Design the trailing arm that lets one road wheel of a tracked robot rise over bumps. With the pivot as origin, x toward the wheel and z up, the wheel's M4 axle is at (24.7, -17.0) when fully down, and the arm swings 15° upward from there. A spring pulls with up to 25 N on an M2.5 screw at (-8.5, 18.1). A fixed rubber buffer, 11 mm across and centred at (10.7, 15.0), must end the swing both ways. A pivot hub, 8.03 mm across, is pressed in at the origin. Between fixed nuts on one side and the spring on the other there is 5.2 mm of room across the arm. At (2.7, 25.5) the end of a fixed M4 screw stands 2 mm past its nut into that room, and the arm must swing clear of it. The wheel can push up with 28 N, 44.5 mm to the outboard side. Output is 16,000 a year, for dry indoor use.

All the points lie in one plane with 5.2 mm of room, which suits a flat bell crank: 4 mm 5052-H32, pierced and blanked in a die. The seat is then reamed to 8.00 mm for a 0.03 mm press, and the spring's hole, too slim for a punch in 4 mm sheet, drilled 2.05 mm and tapped M2.5.

Twist decides the thickness. The offset wheel load puts about 1 N m of torsion into the 30 mm leg, which turns the wheel out of upright by 0.3°. In 2 mm sheet it would be about 2°.

A fork between leg and tail straddles the buffer. Seen from the pivot, the buffer covers 17.4° each side of its centre; adding the 15° swing gives flanks almost 50° apart, so each flank meets the rubber at one end of travel. The fork's root has a 7 mm radius and stays 5.7 mm from the hub's seat.

The outline is a taut band round the pivot, axle, fork and tail, which leaves at least 13 mm of width along the leg. Its upper edge passes the fixed screw's end with 2.5 mm to spare.

The model, in FreeCAD:

```python
"""Swing arm. Bell crank about the origin: the leg carries the axle, the tail the spring, and the fork between them straddles the buffer.

Drawn lying flat, fully down: the brief's z is y here, and the thickness runs up from z = 0.
"""

import FreeCAD as App
import Part
from FreeCAD import Vector
from math import acos, asin, atan2, cos, degrees, dist, hypot, radians, sin


def polar(r, angle, about=(0, 0)):
    return about[0] + r * cos(radians(angle)), about[1] + r * sin(radians(angle))


def heading(a, b):
    return degrees(atan2(b[1] - a[1], b[0] - a[0]))


M4_CLOSE = 4.2
KNUCKLE_R = 1.75
RIB_Z = 3.75
WHEEL_D = 38
WHEEL_Z = RIB_Z + KNUCKLE_R + WHEEL_D / 2
STOP_DX = -14
STOP_Z = 56.5
PIVOT_Z = 41.5
ARM_T = 4
ARM_L = 30
ARM_TRAVEL = 15
TAIL_L = 20
TAIL_ANGLE = 115
ARM_HUB_D, ARM_END_D, TAIL_END_D, FORK_R, FORK_D, FORK_ROOT, FORK_TIP = 16, 13, 9, 20, 9, 7, 2
ARM_ANGLE = degrees(acos((PIVOT_Z - WHEEL_Z) / ARM_L))  # from plumb, fully down
ARM_AXLE, ARM_TAIL = polar(ARM_L, ARM_ANGLE - 90), polar(TAIL_L, TAIL_ANGLE)
HUB_SEAT = 8
BUFFER_D = 11
STOP_AT = (ARM_AXLE[0] + STOP_DX, STOP_Z - PIVOT_Z)
STOP_ANGLE, BUFFER_ANGLE = heading((0, 0), STOP_AT), degrees(asin(BUFFER_D / 2 / hypot(*STOP_AT)))
FORK_FLANKS = (STOP_ANGLE - ARM_TRAVEL - BUFFER_ANGLE, STOP_ANGLE + BUFFER_ANGLE)
TAIL_THREAD = 2.5


def tangent_points(circles):
    """Where a taut band meets and leaves each of the circles (centre, diameter), taken anticlockwise."""
    points = []
    for (a, da), (b, db) in zip(circles, circles[1:] + circles[:1]):
        normal = heading(a, b) - degrees(acos((da - db) / 2 / dist(a, b)))
        points += [polar(da / 2, normal, a), polar(db / 2, normal, b)]
    return points


def band(circles):
    """The face inside a taut band round the circles."""
    points = [Vector(x, y, 0) for x, y in tangent_points(circles)]
    edges = []
    for i, (centre, d) in enumerate(circles):
        start, end = points[2 * i - 1], points[2 * i]
        middle = (start + end) * 0.5
        crown = Vector(*polar(d / 2, heading(centre, (middle.x, middle.y)), centre), 0)
        edges.append(Part.Arc(start, crown, end).toShape())
        edges.append(Part.LineSegment(end, points[2 * i + 1]).toShape())
    return Part.Face(Part.Wire(edges))


def upright_edge(shape, at):
    """The edge through the thickness that stands nearest to a point of the plan."""
    middle = Vector(at[0], at[1], ARM_T / 2)
    return min(shape.Edges, key=lambda e: e.CenterOfMass.distanceToPoint(middle))


rounds = [((0, 0), ARM_HUB_D), (ARM_AXLE, ARM_END_D), (polar(FORK_R, sum(FORK_FLANKS) / 2), FORK_D), (ARM_TAIL, TAIL_END_D)]
corners = [Vector(0, 0, 0)] + [Vector(*polar(ARM_L, angle), 0) for angle in FORK_FLANKS]
fork = Part.Face(Part.makePolygon(corners + corners[:1])).extrude(Vector(0, 0, ARM_T))
fork = fork.makeFillet(FORK_ROOT, [upright_edge(fork, (0, 0))])

arm = band(rounds).extrude(Vector(0, 0, ARM_T)).cut(fork)
arm = arm.makeFillet(FORK_TIP, [upright_edge(arm, polar(FORK_R + FORK_TIP, angle)) for angle in FORK_FLANKS])
holes = [
    ((0, 0), HUB_SEAT),
    (ARM_AXLE, M4_CLOSE),
    (ARM_TAIL, TAIL_THREAD),  # tapped M2.5
]
for centre, d in holes:
    arm = arm.cut(Part.makeCylinder(d / 2, ARM_T + 2, Vector(centre[0], centre[1], -1)))

result = arm
Part.show(result)
```
